The engine of this vehicle sits on a plate that swings 8 degrees each time the drive is engaged or released. What's needed is the pivot it swings on. From the middle outward, each side has a cheek of the plate from 198 to 203 mm, then a fixed chassis lug from 204 to 210 mm. All four have 20.25 mm holes in line. A 3 mm washer goes outside each lug. Engine and plate weigh about 20 kg; with belt pull and shocks, allow 500 N a side. It works in sand and exhaust warmth, and must come out when the engine does. Twenty a year.

I run one rod right through and not two short pins, because it keeps both cheeks on a single axis and comes out in one pull. It is 20 mm C45 bar with its ends faced and chamfered, 0.25 mm loose in the holes.

Strength doesn't decide anything. From cheek to lug is a lever of 6.5 mm, so 500 N makes 3.3 N m, only 4 MPa. Wear matters more, which is why I prefer C45 to mild steel. Each end has a 5 mm cross hole for a split pin, 216 mm from the middle. The washer's outer face is at 213 mm and the hole's edge at 213.5, so the rod floats by half a millimetre a side. Another 8 mm of rod lies beyond each hole's centre, for a total of 448 mm.

CAD program (CadQuery, mm):

```python
"""Plate pivot."""

import cadquery as cq

PLATE = 6
SIDES = (1, -1)  # left, right
WASHER = {8: (8.4, 16, 1.6), 16: (17, 30, 3), 20: (21, 37, 3)}  # ISO 7089: bore, outside, thickness
SPLIT_PIN_D, SPLIT_PIN_END = 5, 8  # ISO 1234: its hole, and from there to the pin's end
PIN_D = 20
BED_LUG_X = 204
BED_ROD_X = BED_LUG_X + PLATE + WASHER[20][2] + 3 + SPLIT_PIN_END

holes = (
    cq.Workplane("YZ", origin=(-PIN_D, 0, 0))
    .pushPoints([(0, side * (BED_ROD_X - SPLIT_PIN_END)) for side in SIDES])
    .circle(SPLIT_PIN_D / 2)
    .extrude(2 * PIN_D)
)

rod = (
    cq.Workplane("XY")
    .cylinder(2 * BED_ROD_X, PIN_D / 2)
    .faces("|Z")
    .edges()
    .chamfer(1)
    .cut(holes)
)

result = rod
```
